Under a packing cell's belt, a hand-turned ring runs on a fixed circle of skate wheels inside a clear acrylic drum. A hoop is needed between the wheels' outer ends and the drum.

From the drum's axis, in mm:

- Drum: inner face at radius 495. A 1.6 mm washer lies against it at each screw.
- Wheels: 40 across, on radial axes, outer ends at radius 490.9.
- Four M6 screws tie drum, hoop and wheel track together, at 14.06 degrees and every 90 degrees from there, level with the wheels' axes. Spacer sleeves, 11 across, end at radius 491.4.
- The wheels' tops must stand clear of the hoop, as the ring runs on them.
- A wheel that works loose must not rub the acrylic.
- Track and loaded ring weigh about 18 kg.

Twenty hoops a year.

Between the sleeves at 491.4 mm and the washers at 493.4 there is room for 2 mm of sheet. A steel hoop there takes the screws' clamping, and a loose wheel meets it instead of scratching the drum. But 2 mm would be too thick: the wheels' ends are flat and 38 mm across, so their rims reach √(490.9² + 19²) = 491.27 mm from the drum's axis, and would clear the sheet by only 0.13 mm. A rolled hoop strays by more than that, so sound wheels would rub on it as they turn.

So the sheet is 1 mm, with its outside at 493.4 mm, and the wheels clear it by 1.1 mm. The sleeves must be 1 mm longer to reach it, 15 mm instead of 14, and end at 492.4. I ask that of their designer.

I make it 25 mm high. The 40 mm wheels then stand 7.5 mm above it, so the ring runs clear of it. The load is small: 18 kg on four screws is about 44 N each.

Opened out, a full hoop would be 3,097 mm long, more than a common 3,000 mm sheet. So it is two equal halves with 1,548.5 mm strips, cut by laser, rolled and welded together. The screw holes are 90 degrees apart, so both halves carry the same two.

The holes are 8 mm for M6, because a rolled strip and a hot-bent drum won't match to a tenth. 304 needs no paint.

The part in build123d (millimetres):

```python
"""Outer band."""

from math import cos, radians, sin
from build123d import *

DRUM_R = 500
DRUM_T = 5
BAND_H = 25
OUTER_BAND_T = 1  # in 2 mm sheet the wheels' rims would rub
BAND_SHIM = 1.6
OUTER_BAND_R = DRUM_R - DRUM_T - BAND_SHIM
STATIONS = 64
TIE_STATIONS = (2, 18, 34, 50)
CUT, BASED = Mode.SUBTRACT, (Align.CENTER, Align.CENTER, Align.MIN)


def polar(radius, angle, z=0):
    return Vector(radius * cos(radians(angle)), radius * sin(radians(angle)), z)


def aimed(point, way, across=None):
    """A place whose z axis points the given way."""
    return Plane(origin=Vector(point), x_dir=across, z_dir=way).location


def outline(points, plane=Plane.XY):
    """A closed sketch. A third number makes the way to that point an arc: positive turns clockwise."""
    with BuildSketch(plane) as sketch:
        with BuildLine():
            for a, b in zip(points, points[1:] + points[:1]):
                RadiusArc(a[:2], b[:2], b[2]) if len(b) == 3 else Line(a[:2], b[:2])
        make_face()
    return sketch.sketch


STATION_WAYS = [360 * (k + 0.5) / STATIONS for k in range(STATIONS)]
TIE_WAYS = [STATION_WAYS[k] for k in TIE_STATIONS]


def half_hoop(outside, thickness, z0, z1, start=0, angle=180, mode=Mode.ADD):
    revolve(outline([(outside - thickness, z0), (outside, z0), (outside, z1), (outside - thickness, z1)], Plane((0, 0, 0), polar(1, start), polar(1, start - 90))), Axis.Z, angle, mode=mode)


def radial_holes(diameter, ways, z):
    with Locations(*[aimed(polar(DRUM_R + 5, way, z), -polar(1, way)) for way in ways if way < 180]):
        Cylinder(diameter / 2, 50, align=BASED, mode=CUT)


with BuildPart() as part:
    half_hoop(OUTER_BAND_R, OUTER_BAND_T, -BAND_H / 2, BAND_H / 2)
    radial_holes(8, TIE_WAYS, 0)

result = part.part
```
